- Lets a swivelling wheel arm be locked straight or at 15° to either side. It turns with the arm.
- Datum: the swivel axis, x outward along the arm.
- It sits round the arm's 32 mm aluminium pivot tube, on the top edges of the arm's two upright plates. Two 10 mm pillars come up under it at y = ±38.
- Room above: 6 mm to the fixed yoke. Behind: a wall at x = -36, to be cleared over the whole swing.
- Two spring plungers in the yoke drop 6 mm pins at y = ±48, reaching to 0.5 mm above the arm plates. Both should lock the straight position; one is enough at 15°.
- Torque to hold: 18 N m, from half the robot's weight pushed sideways at the wheels.
- 100 a year; exposed to dirt.

Four holes on the 48 mm radius give all three positions: two at 90° to the arm for straight, and one 15° in front of each for the turned positions. Neighbouring holes are 12.5 mm apart, so 6 mm of metal stays between them.

At 15° a single pin carries 18 N m / 48 mm = 380 N. On 6 mm of pin and about 4 mm of full depth that is 16 MPa, easy for 6061. The plate is 5 mm thick and leaves 1 mm under the yoke.

It is cut by laser and welded to tube, arm and pillars. The holes are drilled from the pivot after that, since their angle matters and welding would shift it. At 6.5 mm they let a dirty pin drop in, for about 0.3° of play each way. Two more 6.5 mm holes lie on a 42 mm radius.

The back edge is at x = -10 beside the central ring, so its corners clear the wall at full swing.

The part in build123d (millimetres):

```python
"""Index plate."""

import math
from build123d import *

LASER_PLAY = 0.2
SWING = 15  # degrees to either side; with both its arms turned this far to one side, the robot still stands on a 10 degree side slope
PLUNGER_Y = 48
PLUNGER_PIN = 6
PIVOT_D = 32
DISC_T, DISC_BACK, DISC_FRONT, DISC_RING = 5, 10, 31, 22
INDEX_HALF = 58
JIG_HOLE_R = 42
JIG_HOLE_ANGLE = 54
UP = (Align.CENTER, Align.CENTER, Align.MIN)
CUT = Mode.SUBTRACT


def polar(radius, angles):
    return [(radius * math.cos(math.radians(a)), radius * math.sin(math.radians(a))) for a in angles]


def rounded(points, plane=Plane.XY):
    """An outline through (x, y) or (x, y, corner radius)."""
    with BuildSketch(plane) as outline:
        Polygon(*[p[:2] for p in points], align=None)
        for x, y, radius in (p for p in points if len(p) > 2):
            fillet(outline.vertices().sort_by_distance((x, y, 0))[0], radius)
    return outline.sketch


def both_sides(points):
    return [*points, *[(p[0], -p[1], *p[2:]) for p in reversed(points)]]


INDEX_HOLE = PLUNGER_PIN + 0.5
INDEX_HOLES = [*polar(PLUNGER_Y, [s * (90 - a) for s in (-1, 1) for a in (0, SWING)]), *polar(JIG_HOLE_R, (-JIG_HOLE_ANGLE, JIG_HOLE_ANGLE))]


def joint_disc(half, back_r, front_r):
    with BuildSketch() as disc:
        add(rounded(both_sides([(-DISC_BACK, half, back_r), (DISC_FRONT, half, front_r)])))
        Circle(DISC_RING)
        Circle(PIVOT_D / 2 + LASER_PLAY, mode=CUT)
    return disc.sketch


with BuildPart() as plate:
    extrude(joint_disc(INDEX_HALF, 12, 18), DISC_T)
    with Locations(*INDEX_HOLES):
        Cylinder(INDEX_HOLE / 2, DISC_T, align=UP, mode=CUT)

result = plate.part
```
